- One of two coloured eyes in the face of a toy robot, seen through a clear visor.
- Datum: a flat seat on the inside of the face, z pointing forward (mm).
- The face is ABS, with a round hole 15.2 across at the seat. Its front surface lies about 5.2 ahead of the seat.
- The visor's inner face is about 8.9 ahead of the seat and must not be touched.
- The eye should bulge from the face and look solid.
- Put in by hand from behind, before the visor goes on.
- No child can reach it, but it must stay put in falls from 850 mm.
- 200,000 a year.

Since it goes in from behind, the eye is a cap with a flange. The cap is 15 across and passes the hole with 0.1 a side. The flange, 17 across and 1.5 thick, can't follow it through, so even a failed glue joint doesn't let the eye fall forward.

The tip stands 8 ahead of the seat. That is about 2.8 proud of the face and leaves 0.9 to the visor. A dome of 14 radius with a softened edge gives the bulge.

A solid plug this thick would sink as it cools. The eye is therefore hollow from behind, with a 1.4 side wall and a 1.7 front. ABS, moulded in its own colour, needs no paint and glues well to an ABS face. Parting line and gate are on the flange, out of sight.

The model, in CadQuery:

```python
"""Eye."""

import cadquery as cq

DRAFT = 0.6
EYE_D = 15
EYE_DOME = 14
EYE_SEAT, EYE_TIP = -25, -33
KEY_WALL = 1.4
KEY_FLANGE = 1
KEY_FLANGE_T = 1.5
KEY_EDGE = 0.9


def dome_ball(z, r):
    """A sphere that touches the plane from below, with its poles well away."""
    return (
        cq.Workplane("XY")
        .sphere(r)
        .rotate((0, 0, 0), (0, 0, 1), -90)
        .rotate((0, 0, 0), (1, 0, 0), 90)
        .translate((0, 0, z - r))
    )


face = EYE_SEAT - EYE_TIP
dome = EYE_DOME

high = face + 8
room = (
    cq.Workplane("XY", origin=(0, 0, -KEY_FLANGE_T - 0.5))
    .circle(EYE_D / 2 - KEY_WALL)
    .extrude(high, taper=DRAFT)
    .intersect(dome_ball(face - 1.7, dome - 1.7))
)
cap = (
    cq.Workplane("XY")
    .circle(EYE_D / 2)
    .extrude(high, taper=DRAFT)
    .intersect(dome_ball(face, dome))
    .faces("%SPHERE")
    .edges()
    .fillet(KEY_EDGE)
)
# flange
flange = cq.Workplane("XY").circle(EYE_D / 2 + KEY_FLANGE).extrude(-KEY_FLANGE_T)

result = cap.union(flange).cut(room)
```
